A gauge's link drives a toothed sector through a pivot whose distance from the sector's axis sets the pointer's span, so this pivot must shift and then clamp in a slot 1.7 mm wide that gives it 1.4 mm of travel. The sector is 1 mm thick; on its front face lies the link, 0.6 mm thick with a 2.5 mm eye, which must swing freely with little slack, and on its back goes an M1.6 nut, 1.3 mm thick and 3.2 mm across flats. The dial, 7 mm in front of the sector, is already fitted when the span is set, a jammed movement loads the pivot with about 5 N, and 10,000 a year are needed for 5,000 products with two gauges each.

Clamping the sector while leaving the link free calls for a shoulder screw. The shoulder is 2.45 mm across, 0.05 mm less than the eye, and 0.8 mm long. The nut therefore pulls the shoulder onto the sector, and the link keeps 0.2 mm of end play. The shoulder overlaps each side of the slot by about 0.4 mm.

A screwdriver cannot reach past the dial. The head is therefore a hexagon, 3.2 mm across flats like the nut and 1 mm thick, and thin spanners hold both from the side. The M1.6 shank is 3 mm long, enough for the sector and the whole nut with 0.7 mm to spare.

At 10,000 a year, cold heading in brass C260 wastes almost nothing. The thread is rolled on a 1.37 mm blank, which also leaves a short plain neck under the shoulder.

The part in CadQuery (millimetres):

```python
"""Span screw. Shoulder screw: its nut clamps it in the sector's slot. Spanners reach both from the side, with dial and pointer on."""

import math

import cadquery as cq

SPAN_D = 1.6
SPAN_PITCH = 0.35
SPAN_L = 3
LINK_T = 0.6
LINK_HOLE = 2.5
LINK_HEAD = 3.8
LINK_PIN = LINK_HOLE - 0.05
SHOULDER_L, SPAN_BLANK, SPAN_HEAD_T, SPAN_AF = LINK_T + 0.2, SPAN_D - 0.65 * SPAN_PITCH, 1, 3.2
HEAD_TOP, HEAD_FILLET = SHOULDER_L + SPAN_HEAD_T, 0.3

# Half section about z.
turned = (
    cq.Workplane("XZ")
    .moveTo(0, -SPAN_L)
    .lineTo(SPAN_D / 2, -SPAN_L)
    .lineTo(SPAN_D / 2, -SPAN_PITCH)
    .lineTo(SPAN_BLANK / 2, -SPAN_PITCH)
    .lineTo(SPAN_BLANK / 2, 0)
    # The shoulder that the link turns on, and the head.
    .lineTo(LINK_PIN / 2, 0)
    .lineTo(LINK_PIN / 2, SHOULDER_L)
    .lineTo(LINK_HEAD / 2, SHOULDER_L)
    .lineTo(LINK_HEAD / 2, HEAD_TOP - HEAD_FILLET)
    .tangentArcPoint((-HEAD_FILLET, HEAD_FILLET))
    .lineTo(0, HEAD_TOP)
    .close()
    .revolve(360, (0, 0, 0), (0, 1, 0))
)

screw = (
    cq.Workplane("XY")
    .polygon(6, SPAN_AF / math.cos(math.pi / 6))
    .extrude(SPAN_L, both=True)
    .intersect(turned)
)

result = screw
```
